- Ends the swing of a robot arm in both directions and carries its limit switch.
- Datum: swing axis, y to the rear, z = 0 on the plate that it stands on. The plate ends at y = 113 mm, where it is 58 mm wide.
- In front stands a reducer: flange 147 mm across up to z = 28, screw heads on a 132 mm circle up to z = 33, body 115 mm across above.
- The arm's underside passes at z = 55. Its rear, which is over the switch in normal work, steps up to z = 59, so that only its front trips the switch. From the underside hangs a 20 mm square dog, 69 mm from the axis, down to z = 35.
- The dog must meet a 16 x 16 x 10 mm polyurethane pad when it is 21 degrees short of straight back, from either side.
- Switch: 10 x 30 x 8 mm, looks up, range 1.5 mm, sensing end about y = 85, held by two M3 screws at y = 96 and y = 105.
- A 4 mm setting pin passes upward at x = 22, y = 84.
- Load: 304 N m of swing torque, 4.4 kN at the dog.
- 300 a year.

The dog runs above the reducer's flange, so the stop must reach over it. A block stands behind the flange, and from z = 34 a finger projects forward, 1 mm above the screw heads. Its two flanks lean 21 degrees, so each pad meets the dog squarely.

The finger is 21 mm wide at its root. There 4.4 kN gives about 40 N m and 30 MPa, so S355 has ample reserve; the inside corners are rounded to 4.2 mm.

The load acts 44 mm above the plate and tips the block with 194 N m. Two M10 screws 32 mm apart hold it, the more loaded one with about 4 kN, and two dowels fix its place.

The top is at z = 54. The switch lies flush in an 8 mm deep groove there, 1 mm below the arm's front and within its range; the arm's rear passes 5 mm above it, out of range. The groove runs out at the rear for the lead.

It is milled from bar in two set-ups and painted.

CAD program (CadQuery, mm):

```python
"""Swing stop. A block with a finger that reaches over the reducer's flange, with a pad on each flank and the limit switch in its top."""

import math
import cadquery as cq

SWING_HOME = -90
SWING_HALF = 135
SWING_RUN_OFF = 24
SWING_PAD_T = 10
STOP_W, STOP_FRONT, STOP_BACK, STOP_H, STOP_UNDERCUT = 54, 76, 112, 54, 34  # behind the reducer's flange
STOP_FLANK, STOP_CORNER = (60, 82), 4.2  # the ends of a flank, measured along the dog
STOP_SINK = 11
STOP_SCREWS = [(-16, 99), (16, 99)]
STOP_DOWELS = [(0, 84), (0, 106)]
LIMIT_W = 10
LIMIT_H = 8
LIMIT_Y = 85
LIMIT_SCREWS = [(0, 11), (0, 20)]
LIMIT_PLAY = 0.2
SWING_ZERO = (22, 84)
DOG_SIDE = 20
PITCH = {3: 0.5, 4: 0.7, 5: 0.8, 6: 1, 8: 1.25, 10: 1.5, 12: 1.75, 16: 2}
TAP_DRILL = {3: 2.5, 4: 3.3, 5: 4.2, 6: 5, 8: 6.8, 10: 8.5, 12: 10.2, 16: 14}
CLEAR = {3: 3.4, 4: 4.5, 5: 5.5, 6: 6.6, 8: 9, 10: 11}
SINK = {4: 8, 5: 9.5, 6: 11, 8: 14.5, 10: 17.5}
DOWEL_SLIP = 6.02
LEAD_IN = 0.5
ZERO_PIN = 4.02


def shifted(points, a, b):
    return [(x + a, y + b) for x, y in points]


def mirrored(half):
    """A closed outline from its half right of the y axis."""
    return half + [(-x, y) for x, y in half[::-1]]


def level(z):
    return cq.Workplane("XY", origin=(0, 0, z))


DOG_AT_STOP = math.radians(SWING_HOME + SWING_HALF + SWING_RUN_OFF)


def flank_point(u):
    v = DOG_SIDE / 2 + SWING_PAD_T
    c, s = math.cos(DOG_AT_STOP), math.sin(DOG_AT_STOP)
    return u * c - v * s, u * s + v * c


STOP_LEAN = math.tan(math.radians(180 - SWING_HALF - SWING_RUN_OFF))
LIMIT_GROOVE = (LIMIT_Y - LIMIT_W / 2, STOP_BACK + LIMIT_W)

nose, root = map(flank_point, STOP_FLANK)
half = [nose, root, (STOP_W / 2, root[1] - (STOP_W / 2 - root[0]) * STOP_LEAN), (STOP_W / 2, STOP_BACK)]

finger = (
    level(STOP_UNDERCUT)
    .polyline(mirrored(half))
    .close()
    .extrude(STOP_H - STOP_UNDERCUT)
    .edges("|Z")
    .filter(lambda e: abs(e.Center().y - root[1]) < 0.1)
    .fillet(STOP_CORNER)
)

groove_length = LIMIT_GROOVE[1] - LIMIT_GROOVE[0]
groove_width = LIMIT_W + LIMIT_PLAY
groove = (
    level(STOP_H)
    .center(0, sum(LIMIT_GROOVE) / 2)
    .slot2D(groove_length + groove_width, groove_width, 90)
    .extrude(-LIMIT_H)
)

stop = (
    level(0)
    .center(0, (STOP_FRONT + STOP_BACK) / 2)
    .rect(STOP_W, STOP_BACK - STOP_FRONT)
    .extrude(STOP_UNDERCUT)
    .union(finger)
    .cut(groove)
)

# a blind tapped hole is drilled two and a half pitches deeper
limit_screws = shifted(LIMIT_SCREWS, 0, LIMIT_Y)
stop = (
    stop.copyWorkplane(level(STOP_H - LIMIT_H))
    .pushPoints(limit_screws)
    .hole(3, 7)
    .copyWorkplane(level(STOP_H - LIMIT_H))
    .pushPoints(limit_screws)
    .hole(TAP_DRILL[3], 7 + 2.5 * PITCH[3])
)

stop = (
    stop.copyWorkplane(level(STOP_H))
    .pushPoints(STOP_SCREWS)
    .cboreHole(CLEAR[10], SINK[10], STOP_SINK)
)

# reamed holes with their lead-in
dowels = level(0).pushPoints(STOP_DOWELS).circle(DOWEL_SLIP / 2).extrude(10)
stop = (
    stop.cut(dowels)
    .faces("<Z")
    .edges("%CIRCLE")
    .filter(lambda e: abs(e.radius() - DOWEL_SLIP / 2) < 0.01)
    .chamfer(LEAD_IN)
)

zero = level(0).center(*SWING_ZERO).circle(ZERO_PIN / 2).extrude(STOP_H)
zero_clear = level(0).center(*SWING_ZERO).circle(CLEAR[4] / 2).extrude(STOP_UNDERCUT)
stop = stop.cut(zero).cut(zero_clear)

result = stop
```
